In each finger of a robot hand a bar makes the fingertip curl as the finger bends; 2,000 are needed a year, for dry indoor use without regular oiling. It joins two hardened 2 mm pins 26.5 mm apart, each across a slot 2.1 mm wide, swings about both, and is pulled with up to 280 N when 5 kg hangs on the straight finger. When the finger is shut, the edge of a rubber pad lies 1.2 mm to the palm side of the line between the pins, 3.3 mm from the outer one, and the bar must not touch it.

The bar is flat and works in one plane, so it is laser-cut from 2 mm stainless sheet, bought half-hard with a yield of about 760 MPa. That leaves 0.05 mm a side in the slots. The pin holes are reamed to 2.03 mm, because a laser-cut hole is too rough for a pivot.

A straight bar 3 mm wide would reach 1.5 mm above the pin line and hit the pad, whose edge is at 1.2 mm. The bar is therefore bowed toward the back, by 0.6 mm near the outer pin and 1 mm near the inner one. Beside the pad its edge then lies at about 1.0 mm.

The bow costs some bending: 280 / 6 + 280 × 1 / 3 = 140 MPa in the 3 × 2 mm section. The eyes are 3.8 mm across and leave 0.88 mm beside each hole, or 280 / (2 × 0.88 × 2) = 80 MPa. Both are far below yield.

The model, in CadQuery:

```python
"""Coupling bar. Bowed toward the back, to pass under the base pad when the finger is shut.

The origin is on the knuckle's axis, not on a pin; x runs toward the wrist and y toward the palm side.
"""

import math
import cadquery as cq

PIN_FREE = 2.03  # reamed running hole
EYE = 1.9  # radius of a link's eye
LINK_T = 2
BAR_ROOT = (-4.8, -0.5)  # centre of the inner pin
BAR_TIP = (-29.8, 8.2)
BAR_W, BAR_BOWS = 3, (1, 0.6)  # at the root and at the tip


def flat_link(path, width, holes):
    """A link cut from sheet, along a path, with an eye at each hole."""
    link = cq.Workplane("XY").pushPoints(holes).circle(EYE).extrude(LINK_T)
    for p, q in zip(path, path[1:]):
        middle, run = (p + q) * 0.5, q - p
        angle = math.degrees(math.atan2(run.y, run.x))
        link = link.union(
            cq.Workplane("XY")
            .center(middle.x, middle.y)
            .slot2D(run.Length + width, width, angle)
            .extrude(LINK_T)
        )
    return link.cut(cq.Workplane("XY").pushPoints(holes).circle(PIN_FREE / 2).extrude(LINK_T))


root, tip = cq.Vector(*BAR_ROOT), cq.Vector(*BAR_TIP)
along = (tip - root).normalized()
bows = [cq.Vector(-along.y, along.x) * bow for bow in BAR_BOWS]

result = flat_link([root, root + along * 4 + bows[0], tip - along * 4 + bows[1], tip], BAR_W, [BAR_ROOT, BAR_TIP])
```
